This tool cuts 20° spur gears of module 0.2, 0.45 mm deep, on a small shaping machine. It strokes along its axis and turns in step with the blank, flooded with oil, at up to 25 m/min in steel.

Measure everything from the spindle nose. The socket is 12.065 mm there and narrows 0.04988 mm per mm for 18.5 mm behind it. An M6 × 1 drawbar on the axis ends 6.5 mm behind the nose and pulls 2 kN. The 128 cutting edges stand 35 to 50 mm in front, with nothing ahead of them. From 10 mm behind the edges back to the nose, stay within 18 mm diameter.

Thrust reaches 300 N and radial force 100 N; neither may spring the edges over 0.01 mm. Tooth run-out to the socket is 0.015 mm at most. The tool must take six sharpenings of 0.25 mm without changing the gear it cuts. We make 300 a year.

Run-out decides the layout: teeth and taper are one piece, ground between the same two centres. I turn it from M2 high-speed steel bar, harden the head and neck, then grind the teeth from the solid.

Every tooth section shares a 24.03 mm base circle, while tips and roots fall at 6° toward the neck. That gives clearance behind the edge and keeps the involute through 2 mm of sharpening. The face is a 5° hollow cone, so the flanks are ground to 20.17° to cut 20°. A 12 mm recess lets the sharpening wheel run out and protects the front centre.

The neck is 16 mm. With the edges 42.5 mm out, the off-centre thrust springs them about 0.007 mm; a 12 mm neck would exceed the limit.

Full thread runs from 3 to 13 mm inside the tail, so 9 mm engages the drawbar. The tail's centre seat stops at 8 mm across, which leaves a sound rim on the taper.

The part in CadQuery (millimetres):

```python
"""Cutter. Z = 0 is the tail's end and the teeth are up; the spindle nose is at Z = 18.5."""

from math import acos, atan, cos, pi, radians, sin, tan
import cadquery as cq

MODULE = 0.2
TEETH = 128
PRESSURE_ANGLE = 20
ADDENDUM = DEDENDUM = 1.25 * MODULE  # the roots' small corner radius is left off
FACE_SHIFT = 0.75  # profile shift of the new cutter, in modules
RELIEF = 6
RAKE = 5  # hollow cone that makes each tooth's outline a cutting edge
TOOTH_LENGTH = 6
REGRIND = 2  # length that sharpening may use up
RUN_OUT = 0.4  # of the tooth spaces, past both ends
LENGTH = 61
BACK_ANGLE = 30
BACK_FILLET = 1.5
NECK_D = 16
LINE_Z = 40.2  # witness line; from here to the head the neck is ground true for a dial indicator
LINE_R, LINE_DEPTH = 0.2, 0.07  # its section
SHOULDER_CHAMFER, SHOULDER_ANGLE = 1, 30
RECESS_D, RECESS_DEPTH, RECESS_FILLET = 12, 3.2, 0.5  # run-out for the sharpening wheel
GAUGE_D, GAUGE_Z = 12.065, 18.5
TAPER = 0.04988
SHANK_LENGTH = 23
SHANK_FILLET = 0.8
TAIL_CHAMFER = 0.3
THREAD_D = 6
THREAD_DEPTH = 13
CORE_D, CORE_DEPTH = 5, 19  # room for the tap's lead and its chips
COUNTERBORE_D, COUNTERBORE_DEPTH = 6.4, 3
TAIL_CENTRE_D, HEAD_CENTRE_D, CENTRE_ANGLE = 8, 6.7, 60
PILOT_D, PILOT_DEPTH = 3.15, 6
DRILL_POINT = 118


def slope(angle):
    return tan(radians(angle))


def shift(z):
    """Profile shift in mm. It falls toward the neck, which relieves tips and flanks."""
    return FACE_SHIFT * MODULE - (LENGTH - z) * slope(RELIEF)


def tip_r(z):
    return PITCH_R + ADDENDUM + shift(z)


def root_r(z):
    return PITCH_R - DEDENDUM + shift(z)


def taper_r(z):
    return (GAUGE_D + (z - GAUGE_Z) * TAPER) / 2


def rake_z(r):
    return LENGTH - (tip_r(LENGTH) - r) * slope(RAKE)


def point_length(d):
    return d / 2 / slope(DRILL_POINT / 2)


PITCH_R = MODULE * TEETH / 2
FLANK_ANGLE = atan(slope(PRESSURE_ANGLE) / (1 - slope(RAKE) * slope(RELIEF)))  # 20.17 degrees, so that the raked edge cuts 20
BASE_R = PITCH_R * cos(FLANK_ANGLE)
NECK_R, RECESS_R = NECK_D / 2, RECESS_D / 2
SHOULDER_R = NECK_R - SHOULDER_CHAMFER * slope(SHOULDER_ANGLE)
BACK_Z, RECESS_Z = LENGTH - TOOTH_LENGTH, LENGTH - RECESS_DEPTH
NECK_Z = BACK_Z - (tip_r(BACK_Z) - NECK_R) * slope(BACK_ANGLE)


def flank(r, z, side):
    """A point on an involute flank of the tooth space that lies on the X axis."""
    half_space = (pi * MODULE / 4 - shift(z) * tan(FLANK_ANGLE)) / PITCH_R
    pressure = acos(BASE_R / r)
    turn = half_space + (tan(pressure) - pressure) - (tan(FLANK_ANGLE) - FLANK_ANGLE)
    return r * cos(turn), side * r * sin(turn)


def tooth_space():
    """The three sections share one base circle, so the cutter cuts the same gear all through its regrind length."""
    sections = []
    for z in (BACK_Z - RUN_OUT, LENGTH - REGRIND, LENGTH + RUN_OUT):
        radii = (root_r(z), PITCH_R + shift(z), tip_r(z + RUN_OUT))
        left, right = [[flank(r, z, side) for r in radii] for side in (1, -1)]
        outline = (
            cq.Workplane("XY", origin=(0, 0, z))
            .moveTo(*left[0])
            .threePointArc(left[1], left[2])
            .lineTo(*right[2])
            .threePointArc(right[1], right[0])
            .close()
        )
        sections.append(outline.val())
    return cq.Solid.makeLoft(sections, True)


def drill(d, depth):
    """A drill that stands on the origin and points up."""
    return (
        cq.Workplane("XZ")
        .polyline([(0, 0), (d / 2, 0), (d / 2, depth), (0, depth + point_length(d))])
        .close()
        .revolve(360, (0, 0), (0, 1))
    )


space = tooth_space()
shank_root, neck_root, recess_root = (taper_r(SHANK_LENGTH), SHANK_LENGTH), (NECK_R, NECK_Z), (RECESS_R, RECESS_Z)
section = cq.Sketch().polygon([
    (0, 0), (taper_r(0) - TAIL_CHAMFER, 0), (taper_r(TAIL_CHAMFER), TAIL_CHAMFER), shank_root,  # taper
    (SHOULDER_R, SHANK_LENGTH), (NECK_R, SHANK_LENGTH + SHOULDER_CHAMFER), neck_root,  # shoulder and neck
    (tip_r(BACK_Z), BACK_Z), (tip_r(LENGTH), LENGTH),  # back cone and tip cone
    (RECESS_R, rake_z(RECESS_R)), recess_root, (0, RECESS_Z), (0, 0),  # rake face and recess
])
for corner, radius in ((shank_root, SHANK_FILLET), (neck_root, BACK_FILLET), (recess_root, RECESS_FILLET)):
    section = section.vertices(cq.NearestToPointSelector((*corner, 0))).fillet(radius).reset()
section = section.push([(NECK_R + LINE_R - LINE_DEPTH, LINE_Z)]).circle(LINE_R, mode="s").reset()
cutter = cq.Workplane("XZ").placeSketch(section).revolve(360, (0, 0), (0, 1))

# Drawbar hole and centres
tail, recess = cq.Workplane("YX"), cq.Workplane("XY", origin=(0, 0, RECESS_Z))
cutter = (
    cutter
    .copyWorkplane(tail).cskHole(COUNTERBORE_D, TAIL_CENTRE_D, CENTRE_ANGLE, COUNTERBORE_DEPTH)
    .copyWorkplane(tail).hole(THREAD_D, THREAD_DEPTH)
    .copyWorkplane(recess).cskHole(PILOT_D, HEAD_CENTRE_D, CENTRE_ANGLE, PILOT_DEPTH)
    .cut(drill(CORE_D, CORE_DEPTH))
    .cut(drill(PILOT_D, PILOT_DEPTH).rotate((0, 0, 0), (1, 0, 0), 180).translate((0, 0, RECESS_Z)))
)

# Teeth
spaces = cq.Workplane("XY").polarArray(0, 0, 360, TEETH).eachpoint(lambda loc: space.moved(loc))
result = cutter.cut(spaces)
```
